For each end of a trolley's handle we need a lid that closes the inboard side of a hollow cover. Datum: the centre of a steel bar, 38.1 deep and 25.4 high, that passes through the lid; coordinates are mm rearward along the lid and up. The lid stands upright but 5° off square to bar and handle, its rear end further outboard.

The cover's outline has corners at (−38, −42), (23, −34), (206, −14), (206, 74), (141, 74) and (−28, 27), with radii 8, 60, 18, 22, 45 and 30. The bar has a weld about 3 mm wide round it. The lid goes on from above, over the bar.

The handle's 25 mm end passes through at (177, 50.5) and is fitted later, from the rear. It rests on a force sensor and must touch nothing else. A 2 mm lead runs 16 mm below its axis. Two 2.9 mm screws pass at (31, 2.5) and (98, 9.5). It carries no load and sees light rain. 40 a year, left and right.

Both openings must be open slots, since bar and handle enter sideways. The one for the bar is 47 mm wide, open at the bottom and ends 4 mm above the bar, which leaves about 1 mm beyond the weld. A slot 44 mm wide that ends 3 mm above the bar doesn't clear the weld: nothing is left over above the bar, and behind it the slot is 0.3 mm short, because the lid stands askew. The one for the handle is 28 mm high and open to the rear. That leaves 1.5 mm above and below the 25 mm end, but only 0.8 mm in front of it, since the slot is centred on the handle's axis where that meets the sensor, outboard of the lid; if the lid touched it, part of the hand's force would bypass the sensor. So the lid is pressed forward while its screws are tightened.

A 5 mm notch under the handle's slot lets the lead through. The screw holes are 3.4 mm.

With no load to carry, 3 mm ABS sheet is stiff enough, and the edge follows the cover's outline exactly. The lid stays flat, with nothing on either face, so one laser-cut shape turned over serves both left and right. It needs no tool and no bending.

The part in CadQuery (millimetres):

```python
"""Support lid; the support is the hollow cover.

Drawn in the trolley's axes before its 5° turn about the bar's centre: x is the lid's thickness, y runs rearward along the lid and z up. The bar's centre, the brief's datum, lies at y = 674.05, z = 994.5.
"""

import math
import cadquery as cq


def tan(angle):
    return math.tan(math.radians(angle))


def sin(angle):
    return math.sin(math.radians(angle))


def cos(angle):
    return math.cos(math.radians(angle))


PANEL_T = 3
TUBE = 25.4
UPRIGHT_DEEP = 38.1
RIM_GAP = 6
CLEAR = {3: 3.4, 3.5: 3.8, 4: 4.5, 5: 5.5, 6: 6.6, 8: 8.4, 10: 10.5}  # clearance holes
RIVET_NUT = {4: dict(hole=6, body=5.9, head=9, rim=1, behind=5.7, thread=4.5, neck=4.7), 6: dict(hole=9, body=8.9, head=13, rim=1.5, behind=8.2, thread=6.5, neck=7.2)}  # behind: the wall, once set
BASKET_FRONT = 52
BASKET_RIM_Z = 870
RIM_RISE = 7.5
UPRIGHT_Y = 655  # front face of the uprights
BASKET_BACK = UPRIGHT_Y + UPRIGHT_DEEP
BACK_Y = BASKET_BACK + RIVET_NUT[4]["rim"] + PANEL_T  # outer face of the back panel
HANDLE_Y = 850
HANDLE_Z = 1045
RIBBON_LEAD_Z = -16
LID_NOTCH = 5
SPLAY = 5
SUPPORT_TOE, SUPPORT_KNEE, SUPPORT_CROWN, SUPPORT_HEEL = 636, (646, 1022), (815, 1069), (HANDLE_Y + 30, 980)
TOP_BAR_Y = UPRIGHT_Y + UPRIGHT_DEEP / 2
TOP_BAR_Z = 994.5
ARM_T = 9.53
ARM_SCREWS = [(705, 997), (772, 1004)]
CELL_OUT = PANEL_T + ARM_T / 2  # from the support's inner face
HANDLE_AT = TOP_BAR_Y + (HANDLE_Y - TOP_BAR_Y + CELL_OUT * sin(SPLAY)) / cos(SPLAY)  # along the support
PLUG_D = 25


def polygon(corners, radii):
    """A closed outline with one radius for each corner."""
    outline = cq.Sketch().polygon([*corners, corners[0]])
    for (x, y), radius in zip(corners, radii):
        outline = outline.reset().vertices(cq.selectors.NearestToPointSelector((x, y, 0))).fillet(radius)
    return outline.reset()


def rim_z(y):
    return BASKET_RIM_Z + (y - BASKET_FRONT) * tan(RIM_RISE)


SUPPORT_OUTLINE = [(SUPPORT_TOE, rim_z(SUPPORT_TOE) + RIM_GAP), (BACK_Y, rim_z(BACK_Y) + RIM_GAP), SUPPORT_HEEL, (SUPPORT_HEEL[0], SUPPORT_CROWN[1]), SUPPORT_CROWN, SUPPORT_KNEE]
SUPPORT_RADII = [8, 60, 18, 22, 45, 30]
PLUG_SLOT = PLUG_D + 3

# clear of the 3 mm weld round the bar
bar_notch = (
    cq.Workplane("YZ")
    .center(TOP_BAR_Y, TOP_BAR_Z + TUBE / 2 + 4 - 100 / 2)
    .rect(UPRIGHT_DEEP + 9, 100)
    .extrude(PANEL_T)
    .edges("|X")
    .fillet(3)
)
plug_slot = (
    cq.Workplane("YZ")
    .center(HANDLE_AT - PLUG_SLOT / 2 + 100 / 2, HANDLE_Z)
    .slot2D(100, PLUG_SLOT)
    .extrude(PANEL_T)
)
ribbon_notch = (
    cq.Workplane("YZ")
    .center(HANDLE_AT, HANDLE_Z + RIBBON_LEAD_Z + LID_NOTCH / 2)
    .slot2D(2 * LID_NOTCH, LID_NOTCH, 90)
    .extrude(PANEL_T)
)
screw_holes = cq.Workplane("YZ").pushPoints(ARM_SCREWS).circle(CLEAR[3] / 2).extrude(PANEL_T)

lid = (
    cq.Workplane("YZ")
    .placeSketch(polygon(SUPPORT_OUTLINE, SUPPORT_RADII))
    .extrude(PANEL_T)
    .cut(bar_notch)
    .cut(plug_slot)
    .cut(ribbon_notch)
    .cut(screw_holes)
)

result = lid
```
